A salvage boat's hull needs a cross frame near the stern, to hold its sides and to carry the front end of the rudder's shelf. Heights are from the keel line, widths from the centre plane, in mm.

- Hull inside at this station: height 43 in the middle, 44.5 at 50 out, 48 at 75 out, 53.5 at 95 out. The sides stand 97 out at deck level and may come out 0.7 thicker. The heights are at the frame's aft face; the bottom falls by up to 0.8 from there to its front face, and may come out 1 thinner.
- Deck underside: 97. A strip 5 thick and 8 wide runs under its edge, from 89.7 to 97.7 out, and may be notched 3 deep.
- Rudder shelf: 50 wide, underside at 66. It passes on up to about 30 N of rudder side load.
- Above the shelf pass a pushrod 20 to starboard, and a hose and a servo lead up to 20 to port.
- A skeg root, 14 wide, rises to 46.4 in the middle.
- Bilge water must run aft.
- Damp; 60 a year.

The load is small and the outline is all curves, so the frame is laser-cut from 3 mm plywood and varnished, with the glue faces left bare.

Its bottom edge stands 0.2 off the mean hull at the aft face. With the fall of 0.8 to the front face and a bottom 1 thinner, the gap grows to about 2 (0.2 + 0.8 + 1), so filled epoxy goes here too. The sides stand 1.2 off the mean wall, for filled epoxy that takes up a thick side. At height 92 a shoulder about 3 wide on each side carries the strip, and the tongue above it fits the strip's notch and reaches the deck.

One opening, 56 wide and open at the top, starts at 66. The shelf lies on its bottom edge between the 3 mm corner radii, and pushrod, hose and lead pass above. A second notch, 18 wide and up to 49.4, clears the skeg root by 2 at each side and 3 above. That leaves over 16 of plywood between the two openings.

Half-round holes of 8 diameter at the bottom edge, 32 out on each side, let the bilge drain.

The part in OpenSCAD (millimetres):

```openscad
// Stern bulkhead, lying flat: x to starboard from the centre plane, y the height above the keel line.
// In the functions that describe the hull, y runs forward from the transom and z is the height.

$fn = 96;

HALF_BEAM = 100;
DECK = 100;  // main deck above the keel
STEP = 23;  // the foredeck stands higher
FOREDECK = DECK + STEP;
HULL_WALL = 2.5;  // formed from 5 mm sheet, the wall runs from about 3.2 at the rim to 1.5 in the bilges; it is drawn at its mean
DECK_T = 3;
BOND = 0.2;
FILL = 1.2;
RIM_LIP = 1.6;
INWALE_W = 8;
INWALE_T = 5;
INWALE_LAP = 3;
LEDGE = DECK - DECK_T - INWALE_T;
HULL_DRAFT = 1;  // the sides lean so that the hull leaves its tool
// y, keel height, chine height and fullness; the bulkhead stands between the middle two
LINES = [[-10, 55, 62, 2], [80, 47, 57, 2.5], [170, 24, 42, 4], [255, 3, 35, 5.3]];
STEM_R = 6;
PLY = 3;
STERN_BULKHEAD_Y = 112;
GATE_HALF = 28;  // notch for pushrod and leads; the rudder shelf lies in it
GATE_Z = 66;
LIMBER_D = 8;
LIMBER_X = 32;
SKEG_W = 14;
SIDES = [-1, 1];
ARC_STEPS = 16;
eps = 0.01;

function rate(i, column) =
    (LINES[i + 1][column] - LINES[i][column]) / (LINES[i + 1][0] - LINES[i][0]);

function mean_rate(a, b) = a * b > 0 ? 2 * a * b / (a + b) : 0;

// Keel height, chine height and fullness at y, faired through LINES without overshoot.
function lines_at(y) =
    let (h = LINES[2][0] - LINES[1][0], t = (y - LINES[1][0]) / h)
    [for (c = [1:3])
        let (p = mean_rate(rate(0, c), rate(1, c)), q = mean_rate(rate(1, c), rate(2, c)))
        (1 + 2 * t) * pow(1 - t, 2) * LINES[1][c] + t * pow(1 - t, 2) * h * p
        + t * t * (3 - 2 * t) * LINES[2][c] + t * t * (t - 1) * h * q];

// How far the side at height z stands inside the foredeck's edge.
function lean(z) = (FOREDECK - z) * tan(HULL_DRAFT);

function rise(out, full) = pow(norm([out, STEM_R]), full) - pow(STEM_R, full);

function hull_bottom(x, y) =
    let (l = lines_at(y), keel = l[0], chine = l[1], full = l[2])
    keel + (chine - keel) * rise(x, full) / rise(HALF_BEAM, full);

// Height of the hull's bottom, or of a face that lies inset inside it.
function bottom(x, y, inset = 0) =
    hull_bottom(x, y) + inset * norm([
        1,
        hull_bottom(x + 0.5, y) - hull_bottom(x - 0.5, y),
        hull_bottom(x, y + 0.5) - hull_bottom(x, y - 0.5)
    ]);

// How far the rebate's wall stands inside the foredeck's edge.
rebate = RIM_LIP + lean(LEDGE);

// How far out the frame stands in the inwale's notch.
halving = HALF_BEAM - (rebate + BOND + INWALE_W - INWALE_LAP);

function low(x) = max(bottom(x, STERN_BULKHEAD_Y, HULL_WALL + BOND),
                      bottom(x, STERN_BULKHEAD_Y + PLY, HULL_WALL + BOND));

// Where the side meets the bottom, closed in on in n rounds.
function chine_at(n, inset) =
    n == 0 ? HALF_BEAM : HALF_BEAM - inset - lean(low(chine_at(n - 1, inset)));

// Points of the arc from a through m to b, without b itself.
function arc(a, m, b) =
    let (
        u = m - a,
        v = b - a,
        c = a + [v[1] * (u * u) - u[1] * (v * v), u[0] * (v * v) - v[0] * (u * u)] / (2 * cross(u, v)),
        r = norm(a - c),
        start = atan2(a[1] - c[1], a[0] - c[0]),
        end = atan2(b[1] - c[1], b[0] - c[0])
    )
    [for (i = [0:ARC_STEPS - 1])
        let (angle = start + (end - start) * i / ARC_STEPS)
        c + r * [cos(angle), sin(angle)]];

// The inside of the hull for the frame. Filled epoxy takes up the thick sides and the thin bottom.
module station(top) {
    inset = HULL_WALL + FILL;
    chine = chine_at(4, inset);
    knots = [for (f = [-1, -0.87, -0.72, -0.54, -0.3, 0.3, 0.54, 0.72, 0.87, 1]) f * chine];
    side = HALF_BEAM - inset - lean(FOREDECK);
    floor_line = [
        for (i = [0:len(knots) - 2])
            let (a = knots[i], b = knots[i + 1], m = (a + b) / 2)
            each arc([a, low(a)], [m, low(m)], [b, low(b)])
    ];

    intersection() {
        polygon(concat(floor_line, [[chine, low(chine)], [side, FOREDECK], [-side, FOREDECK]]));
        translate([-HALF_BEAM, 0])
            square([2 * HALF_BEAM, top]);
    }
}

module notch(half, z0, z1 = FOREDECK + 10, radius = 3) {
    offset(r = radius)
        offset(delta = -radius)
            translate([-half, z0])
                square([2 * half, z1 - z0]);
}

// Ways for bilge water, aft to the drain.
module limber_holes() {
    for (side = SIDES)
        translate([side * LIMBER_X, bottom(LIMBER_X, STERN_BULKHEAD_Y, HULL_WALL)])
            circle(d = LIMBER_D);
}

// Its shoulders carry the inwale.
module bulkhead() {
    difference() {
        union() {
            station(LEDGE);
            translate([-halving, LEDGE - eps])
                square([2 * halving, INWALE_T + eps]);
        }
        limber_holes();
    }
}

module stern_bulkhead_flat() {
    difference() {
        bulkhead();
        notch(GATE_HALF, GATE_Z);
        notch(SKEG_W / 2 + 2, 0, bottom(0, STERN_BULKHEAD_Y) + 9);
    }
}

linear_extrude(PLY)
    stern_bulkhead_flat();
```
